Slotted light sensors on the side of a linear module tell the controller where the carriage is; this part interrupts their beams. It is screwed to the carriage's side face with two M3 screws, 20 mm apart and 60 mm above the module's underside, over 8 mm spacers. The sensors' slots are 5 mm wide, centred 9 mm out from that face, open at the top at 42 mm and closed at 33 mm. The carriage passes at up to 1,000 mm/s. After an end sensor has tripped, it may run on for 24 mm before it meets its buffer, and the signal must last all that way. A mounting plate lies above, at 73 mm. Each machine has three, so 600 a year.

The flag is a flat blade, so laser cutting from 2 mm steel S235 gives the whole part, with no bend to hold in tolerance. Tumbling takes off the burrs, and zinc plating stops rust.

On its 8 mm spacers the blade runs from 8 to 10 mm out, in the middle of the slot, with 1.5 mm at each side. Its lower edge is at 35 mm: 7 mm inside the slot and 2 mm above its floor.

The width comes from the run-on. At 30 mm the blade still covers the beam when the carriage has gone 24 mm past the trip point; one of 20 mm would release the signal before the buffer is met. At full speed it also gives a pulse of 30 ms.

The top edge at 65 mm leaves 5 mm above the screws' centres and 8 mm to the plate overhead. The corners have a 2 mm radius.

CAD program (CadQuery, mm):

```python
"""Sensor flag. A blade on two spacers; x = 0 on the carriage's side face, z = 0 at the module's underside."""

import cadquery as cq

FLAG_T, FLAG_W, FLAG_TOP, FLAG_LOW, FLAG_R, FLAG_SPACER, FLAG_SCREW = 2, 30, 65, 35, 2, 8, (10, 60)
CLEAR = {3: 3.4, 4: 4.5, 5: 5.5, 6: 6.6}  # ISO 273 medium
BOTH = (-1, 1)


def flag_screws():
    return [(s * FLAG_SCREW[0], FLAG_SCREW[1]) for s in BOTH]


blade = (
    cq.Workplane("YZ", origin=(FLAG_SPACER, 0, 0))
    .center(0, (FLAG_LOW + FLAG_TOP) / 2)
    .rect(FLAG_W, FLAG_TOP - FLAG_LOW)
    .extrude(FLAG_T)
    .edges("|X")
    .fillet(FLAG_R)
)

screw_holes = (
    cq.Workplane("YZ", origin=(FLAG_SPACER, 0, 0))
    .pushPoints(flag_screws())
    .circle(CLEAR[3] / 2)
    .extrude(FLAG_T)
)

result = blade.cut(screw_holes)
```
